How does the battery tray stay on our wooden toy car? It lies across two pine rails, and this piece joins it to one of them; 60,000 a year.

The tray's flat underside measures 33 mm along the rail and reaches at least 4 mm outside the rail's centreline. Over one of the rails it has two notches, 3.4 mm wide, that run 2.6 mm in from its outer edge. The rail is 10 mm wide, with edges rounded to 0.5 mm. A child has glued the frame, so the two rail tops may not be quite level.

Tray and cells weigh up to 57 g. In a wall hit they push forwards with about 60 N, shared by two of these pieces. Someone leaning on the tray presses down with 100 N, at worst 3.4 mm outside one rail's centreline; the other rail's lies 50 mm further in. Fitting takes no tools and no waiting, and nothing may pierce the tray.

Double-sided foam tape sticks at once, needs no holes and gives a little where the rails are uneven. Its 1 mm thickness is there for that.

The pad is 9 mm wide, the flat that remains between the rail's rounded edges, so no adhesive hangs over a curve. It is 36 mm long and runs 1.5 mm past the tray at each end when centred. Under the tray, 33 x 8.5 mm = 280 mm² is in contact, or 263 mm² at the end with the two notches. The wall hit puts 30 N on that, or about 0.11 MPa in shear, for a moment. The grip on bare pine has to be tested, since dust weakens it.

Leaning squeezes the foam on one rail and, at worst, pulls at the other pad with 100 x 3.4/50 = 7 N, or at most 0.03 MPa. Die-cutting gives the outline in one stroke, and corners rounded to 0.5 mm are less ready to peel than sharp ones.

CAD program (CadQuery, mm):

```python
"""Holder tape."""

import cadquery as cq

STICK, STICK_R = 10, 0.5  # planed strip with eased edges
TAPE_T, TAPE_R, TAPE_W = 1, 0.5, STICK - 2 * STICK_R
HOLDER_TAPE = (36, TAPE_W)


def tape(length, width):
    return (
        cq.Workplane("XY")
        .rect(length, width)
        .extrude(TAPE_T)
        .edges("|Z")
        .fillet(TAPE_R)
    )


result = tape(*HOLDER_TAPE)
```
